The battery lid of a mower is held shut by a sliding bolt under it, which must also snap in when the lid is pushed down. Datum: latch axis, z = 0 on the lid's inner face, y toward the keeper.

- Finger slide above the lid: its stem, 7 x 14, ends at z = -1.7. A 2.9 mm screw from below joins it to the bolt. Travel 5 toward -y.
- Keeper: a fixed bar from y = 14 to 17, its top at z = -3.8 and its underside at z = -6.6, over a window 11.5 wide and 6 high.
- Spring: 5 in diameter, along y at x = 10.5, z = -3.1. It starts at a 4.6 wide peg on the lid at y = -8 and is 14 long when fitted.
- Foam under the lid lifts it with up to 50 N at the bolt.
- Damp and dust. 60,000 a year.

The nose drops below the lid and reaches under the keeper's bar to y = 17.5, so it holds over the bar's full depth. Drawn back 5 mm, it clears the bar by 1.5 mm. It is 10 mm wide in the 11.5 mm window.

Its underside slopes at about 40°, and the bar's top edge pushes it back as the lid closes. The slope starts at y = 13, z = -11.4, which is 1 mm short of the bar. If it started at y = 14, right at the bar's edge, a few tenths of a millimetre of moulding tolerance could land the flat underside on the bar, and then the lid wouldn't snap in. The nose is 4.4 mm thick and clears the window's floor by 1.2 mm. With 50 N about 5.6 mm out, it bends with roughly 9 MPa. The upright that it hangs from is 3.9 mm thick and has the load 7.6 mm from its middle, so it carries more: about 16 MPa with the pull. Acetal bears that, but in a sharp inside corner between the two the lasting load could start a crack. So that corner has a radius of 0.8 mm.

The stem's foot sits in a pocket, so the bolt can't twist on its single screw. Beside it a channel holds the spring. The channel is open toward the peg, so the bolt can slide past it.

Acetal slides on the lid and the keeper without grease and snaps many times with little wear. The mould parts at the top face, with leaning steps down to nose and channel. Above the nose, only the upper half can form the front face. If it leaned 1° outward there, like the rest of the body, it would be an undercut of 0.07 mm. Over the nose's width it leans back instead, from y = 10 at the nose to y = 9.8 at the top face, and the body beside it ends at y = 9.5.

The model, in build123d:

```python
"""Latch bolt. The latch axis stands at x = 98.5, y = 181 here, and the lid's inner face lies at z = 13.5."""

from math import atan2, cos, radians, tan
from build123d import *

def rect(width, length, r=0, x=0, y=0):
    return [(x + i * width / 2, y + j * length / 2, r) for i, j in ((-1, -1), (1, -1), (1, 1), (-1, 1))]


BIG, MID, SMALL = 4.2, 3.5, 2.9
CLEAR = {BIG: 4.6, MID: 4, SMALL: 3.4}
HATCH_WALL = 2.5
HATCH_H = 16
LATCH_AT = (98.5, 181)
LATCH_STEM = (7, 14)
BOLT_TOP = HATCH_H - HATCH_WALL - 0.2
NOSE_TOP = 6.5
NOSE_Y = 198.5
LATCH_FOOT = BOLT_TOP - 1.5
LATCH_SPRING = (LATCH_AT[0] + 10.5, 173, 10.4)  # its seat
BOLT_SPRING = (5, 0.5, 9, 19, 14)


def outline(points, inset=0.0):
    """A closed outline with rounded corners, moved inward by inset."""
    spots = [Vector(p[0], p[1]) for p in points]
    hand = 1 if sum(a.cross(b).Z for a, b in zip(spots, spots[1:] + spots[:1])) > 0 else -1
    corners = []
    for k, p in enumerate(points):
        come, go = (spots[k] - spots[k - 1]).normalized(), (spots[(k + 1) % len(spots)] - spots[k]).normalized()
        turn = atan2(come.cross(go).Z, come.dot(go))
        left = Vector(-(come + go).Y, (come + go).X).normalized()
        corner = spots[k] + left * (hand * inset / cos(turn / 2))
        way = 1 if turn > 0 else -1
        r = max(p[2] - way * hand * inset, 0.3) if len(p) > 2 and p[2] else 0
        reach = r * tan(abs(turn) / 2)
        corners.append((corner - come * reach, corner + left * (way * r * (1 / cos(turn / 2) - 1)), corner + go * reach, r))
    edges = []
    for (start, middle, end, r), after in zip(corners, corners[1:] + corners[:1]):
        if r:
            edges.append(Edge.make_three_point_arc(start, middle, end))
        edges.append(Edge.make_line(end, after[0]))
    return Wire(edges)


def lofted(points, levels, on=Plane.XY):
    """The outline through levels (z, inset)."""
    return Solid.make_loft([on.offset(z) * outline(points, inset) for z, inset in levels], ruled=True)


def drafted(points, z0, z1, draft=1.0, inset=0.0, at=None, on=Plane.XY):
    """The outline from z0 to z1, true to size at z0 or at; it narrows toward +z by the draft."""
    true = z0 if at is None else at
    return lofted(points, [(z, inset + (z - true) * tan(radians(draft))) for z in (z0, z1)], on)


def slab(points, z0, z1, inset=0.0, on=Plane.XY):
    return Solid.extrude(on.offset(z0) * Face(outline(points, inset)), on.z_dir * (z1 - z0))


def across(points, inset=0.0, x0=-300, x1=300):
    """A side outline (y, z) drawn out along x."""
    return slab(points, x0, x1, inset, Plane.YZ)


def turned(points, inset=0.0):
    """A profile (r, z) revolved about z."""
    return Solid.revolve(Plane.XZ * Face(outline(points, inset)), 360, Axis.Z)


def post(d, z0, z1, draft=0.6, at=(0, 0)):
    """A round post, d across at z1, that thickens toward z0 by the draft."""
    foot = d / 2 + abs(z1 - z0) * tan(radians(draft))
    return Pos(*at) * turned([(0, z0), (foot, z0), (d / 2, z1), (0, z1)])


def bore(d, z0, z1, at=(0, 0), lead=0.0, draft=0.0):
    """A hole from its mouth at z0 to z1, with a lead-in; it narrows inward by the draft."""
    way = 1 if z1 > z0 else -1
    mouth = [(0, z0), (d / 2 + lead, z0), (d / 2, z0 + way * lead)] if lead else [(0, z0), (d / 2, z0)]
    return Pos(*at) * turned(mouth + [(d / 2 - abs(z1 - z0) * tan(radians(draft)), z1), (0, z1)])


def holes(screw, spots, z0, z1):
    return [bore(CLEAR[screw], z0, z1, spot) for spot in spots]


CUT = Mode.SUBTRACT


def bolt_channel(outset=0.0):
    x, y, z = LATCH_SPRING
    return drafted(rect(5.3, 24, 0, x, y + BOLT_SPRING[4] - 12), z - 2.6, BOLT_TOP + 1, -1, -outset)


x, y = LATCH_AT
seat, nose = BOLT_TOP - 4.8, NOSE_TOP - 4.4
with BuildPart() as bolt:
    # the body ends behind the nose's upright, whose front leans back for the mould's upper half
    add(drafted(rect(16, 21.5, 1.5, x - 0.5, y - 1.25), seat + 0.8, BOLT_TOP, -1, at=BOLT_TOP))
    add(drafted(rect(9.6, 21.5, 1.5, LATCH_SPRING[0], y - 1.25), LATCH_SPRING[2] - 4.4, BOLT_TOP, -1, at=BOLT_TOP))
    add(post(7, seat + 1.5, seat, at=LATCH_AT))
    # the nose's slope starts short of the keeper and rides over it as the hatch is shut; a radius eases the loaded inside corner
    add(across([(y + 5.9, BOLT_TOP), (y + 6.2, nose), (NOSE_Y - 4.5, nose), (NOSE_Y, NOSE_TOP - 0.7), (NOSE_Y, NOSE_TOP), (y + 10, NOSE_TOP, 0.8), (y + 9.8, BOLT_TOP)])
        & drafted(rect(10, 60, 0, x, y), 0, BOLT_TOP, -1, at=NOSE_TOP))
    add([bolt_channel(), slab(rect(*LATCH_STEM, 1, *LATCH_AT), LATCH_FOOT, BOLT_TOP + 1, -0.1)] + holes(SMALL, [LATCH_AT], seat - 1, BOLT_TOP), mode=CUT)

result = bolt.part
```
